Behind each flipper of a disposal robot, a pair of gears needs a housing that keeps grease in and grit out. Distances run outward from the side frame. A 1.9 mm back plate lies on the frame. The large gear, 100 across, turns about the wheel axle from 9 to 18.5, with an 80 mm neck that carries on outward. The pinion, 44 across, turns 68 away and ends in the same plane; its 20 mm shaft runs on to 19.2. The flipper's plate sweeps past at 23.5, and a 3 mm felt ring must be squeezed between it and the housing. The frame offers two M5 threads, 52 from the axle along the line of centres and 29 to each side. It hangs low, so it should add little to the gears' outline. We need 80 a year, for outdoor use.

The housing carries no gear load, so a printed shell is enough, and 80 a year would not repay a mould. ASA stands sun and rain.

Two overlapping bores, 104 and 48 mm, leave 2 mm round each gear. The wall outside them is 6 mm, so below the axle the case reaches only 8 mm beyond the large gear. Both screws stand in the solid corners between the bores, where they add nothing to the outline. Their heads are sunk 7 mm, clear of the flipper.

The case is 19.6 mm deep and ends at 21.5. That leaves 2 mm for the 3 mm felt, squeezed by a third. The outer wall is 2 mm and clears the gears by 1 mm, but the end of the pinion's shaft by only 0.3 mm; its 81.5 mm opening passes the neck. It prints on this outer face, with both bores open upward.

The part in CadQuery (millimetres):

```python
"""Gear case. z = 0 is its open face on the back plate, 1.9 outward from the side frame; x runs from the wheel axle to the pinion.

FRAME_OUT, CASE_OUT and CASE_SEAT count from the robot's middle plane.
"""

import math
import cadquery as cq


def polar(r, degrees, about=(0, 0)):
    return (about[0] + r * math.cos(math.radians(degrees)), about[1] + r * math.sin(math.radians(degrees)))


CLEAR = {3: 3.4, 4: 4.5, 5: 5.5, 6: 6.6, 8: 8.4}
MEDIUM = 1.9
FRAME_OUT = 100
SLEEVE_NECK = 80
GEAR_MODULE = 2
SLEEVE_TEETH = 48
PINION_TEETH = 20
GEAR_CENTRES = GEAR_MODULE * (SLEEVE_TEETH + PINION_TEETH) / 2
CASE, CASE_OUT, CASE_SCREWS, CASE_SEAT = [(0, 0, 58), (GEAR_CENTRES, 0, 30)], 121.5, [(52, 29), (52, -29)], 114.5


def wrap(circles):
    """The outline of a taut band round two circles (x, y, r) on the x axis, the left one first."""
    (x1, y1, r1), (x2, y2, r2) = circles
    normal = math.degrees(math.acos((r1 - r2) / (x2 - x1)))
    return (
        cq.Workplane("XY")
        .moveTo(*polar(r1, normal, (x1, y1)))
        .threePointArc((x1 - r1, y1), polar(r1, -normal, (x1, y1)))
        .lineTo(*polar(r2, -normal, (x2, y2)))
        .threePointArc((x2 + r2, y2), polar(r2, normal, (x2, y2)))
        .close()
    )


def recessed(body, points, m, top, seat):
    """For a countersunk head whose top lies at the depth of the seat."""
    head = 2.24 * m
    return (
        body.copyWorkplane(cq.Workplane("XY", origin=(0, 0, top)))
        .pushPoints(points)
        .circle((head + 0.3) / 2)
        .cutBlind(-(seat - 0.15))
        .copyWorkplane(cq.Workplane("XY", origin=(0, 0, top - (seat - 0.15))))
        .pushPoints(points)
        .cskHole(CLEAR[m], head + 0.3, 90)
    )


depth = CASE_OUT - FRAME_OUT - MEDIUM

sleeve_room = cq.Workplane("XY").circle(GEAR_MODULE * (SLEEVE_TEETH + 4) / 2).extrude(depth - 2)
pinion_room = cq.Workplane("XY").center(GEAR_CENTRES, 0).circle(GEAR_MODULE * (PINION_TEETH + 4) / 2).extrude(depth - 2)
neck = cq.Workplane("XY").circle((SLEEVE_NECK + 1.5) / 2).extrude(depth)

case = (
    wrap(CASE)
    .extrude(depth)
    .faces(">Z")
    .edges()
    .chamfer(2)
    .cut(sleeve_room)
    .cut(pinion_room)
    .cut(neck)
)
case = recessed(case, CASE_SCREWS, 5, depth, CASE_OUT - CASE_SEAT)

result = case
```
